Each blade of a small folding rotor swings freely about its own screw, so that it opens by spin and lies back for packing.
- Blade eye: bore 2.8 mm, 3.8 mm high, with a recess above it 4.6 mm across and 0.7 mm deep.
- Rotor hub: M2 × 0.4 thread right through 2.6 mm of aluminium; the top 0.5 mm is opened to 2.1 mm.
- The blade must stay free when the screw is fully tight.
- At full speed the blade pulls sideways with up to 42 N, about 2 mm above the hub.
- Owners change blades with a small cross-head screwdriver.
- 800,000 a year, for outdoor use in dry weather.

To be tight and still leave the blade free, the screw needs a shoulder longer than the eye. It is 4.0 mm long against 3.8, and 2.6 mm thick in the 2.8 mm bore. The shoulder seats on the hub, and the blade keeps 0.2 mm of play both ways.

The head is 4.4 mm across and 0.9 mm high, so it lies mostly inside the eye's recess. Its cross recess is 1.2 mm deep for a good grip.

The thread's core, 1.5 mm, is the weakest section. If it took all the bending, 42 N × 2.05 mm / 0.337 mm³ would be 255 MPa; the seated shoulder takes part of that.

Nothing in the screw's shape stops vibration and the swinging blade from working it loose, and a thrown blade can hurt someone. Its thread, and only its thread, therefore comes coated with dry low-strength thread locker, which the driving-in sets off; a small screwdriver still undoes it. The coat works only once, so each spare blade is packed with a new screw, and its leaflet tells the owner to throw the old one away and let the new one set for a day before flying.

At 800,000 a year the screw is headed from C10C wire and its thread is rolled. No metal is cut away, and the forming hardens the steel. Nickel plating keeps off rust.

CAD program (CadQuery, mm):

```python
"""Blade screw. After plating, its thread, and only its thread, is coated with dry low-strength thread locker."""

import cadquery as cq

CAP_T = 2.6
EYE_H = 3.8
BLADE_HEAD, BLADE_SHOULDER, BLADE_THREAD = (4.4, 0.9), (2.6, EYE_H + 0.2), (2, CAP_T)  # diameter, length


def blade_screw_profile():
    """Half outline (r, z); z = 0 is the underside of the shoulder, which seats on the hub."""
    (head, head_h), (shoulder, shoulder_h), (thread, thread_h) = BLADE_HEAD, BLADE_SHOULDER, BLADE_THREAD
    top = shoulder_h + head_h
    return [(0, -thread_h), (thread / 2 - 0.3, -thread_h), (thread / 2, 0.3 - thread_h), (thread / 2, 0), (shoulder / 2, 0), (shoulder / 2, shoulder_h),
            (head / 2, shoulder_h), (head / 2, top - 0.3), (head / 2 - 0.3, top), (0, top)]


BLADE_RECESS = (2.1, 0.55, 1.2)  # span, width, depth


def make_blade_screw():
    top = BLADE_SHOULDER[1] + BLADE_HEAD[1]
    span, width, depth = BLADE_RECESS
    screw = cq.Workplane("XZ").polyline(blade_screw_profile()).close().revolve(360, (0, 0, 0), (0, 1, 0))
    slot = cq.Workplane("XY", origin=(0, 0, top)).rect(span, width).extrude(-depth)
    cross = slot.union(slot.rotate((0, 0, 0), (0, 0, 1), 90))
    return screw.cut(cross)


result = make_blade_screw()
```
